In the middle of a cold trap a round screen must hide a hole from the opening above. Please design it; we make 60 traps a year, with one screen in each.

Datum: the shoulder of a copper post on the axis, z = 0. The post ends in a pin, 8 across and 3 high. Four copper stays, 3 thick, also carry the screen. Their tops slope down outward, from z = -4.4 at radius 60 to z = -7.6 at radius 78.

The hole to be hidden has radius 115, at z = -100. The opening above has radius 200, at z = 130. Gas passes between the screen and a wall of radius 240, and needs all the area it can get.

Under thick ice the screen absorbs about 28 W from above, and it must stay below 160 K. Its joints must not foul the vacuum. Meltwater and solvent must run off.

Two demands pull on the diameter: wide enough to hide the hole, small enough to pass gas. At radius 146 the edge lies at z = -19.6. A line from the hole's edge past it reaches radius 146 + (31/80.4) × 149.6 = 204 at the upper opening, just outside 200. The gas keeps π(240² − 146²) = 114,000 mm².

The screen is spun from 1 mm copper. Beyond the stays the sheet loses about 3 K to its rim at 28 W if they are taken as a full ring, and somewhat more between them. The whole path to the nitrogen is estimated to put the screen at 155 K at worst. That is close to the limit and must be tested.

A flat of radius 35 sits on the post. From there the screen falls 10°, which matches the stays for brazing and sheds liquid. The 8.2 centre hole leaves 0.1 of braze gap round the pin.

The part in build123d (millimetres):

```python
"""Centre screen."""

from math import radians, tan
from build123d import *

SCREEN_BEND = 4
BRAZE_GAP = 0.1
CAP_R = 146
CAP_FLAT_R = 35
CAP_CONE = 10
CAP_T = 1
POST_PIN_D = 8


def rounded(corners):
    """An open line through (x, y) corners; a third number rounds that corner."""
    line = Wire.make_polygon([c[:2] for c in corners], close=False)
    for x, y, radius in (c for c in corners if len(c) == 3):
        line = line.fillet_2d(radius, [line.vertices().sort_by_distance((x, y, 0))[0]])
    return line


def sheet_section(corners, thickness, side):
    """The section of a sheet that lies on one side of a line."""
    return Face(rounded(corners).offset_2d(thickness, side=side))


def cap_cone_z(r):
    return (CAP_FLAT_R - r) * tan(radians(CAP_CONE))


def centre_screen_line():
    return [(POST_PIN_D / 2 + BRAZE_GAP, 0), (CAP_FLAT_R, 0, SCREEN_BEND), (CAP_R, cap_cone_z(CAP_R))]


inside = centre_screen_line()
thickness = CAP_T

rising = inside[-1][1] > inside[0][1]
with BuildPart() as piece:
    with BuildSketch(Plane.XZ):
        add(sheet_section(inside, thickness, Side.RIGHT if rising else Side.LEFT))
    revolve(axis=Axis.Z)

result = piece.part
```
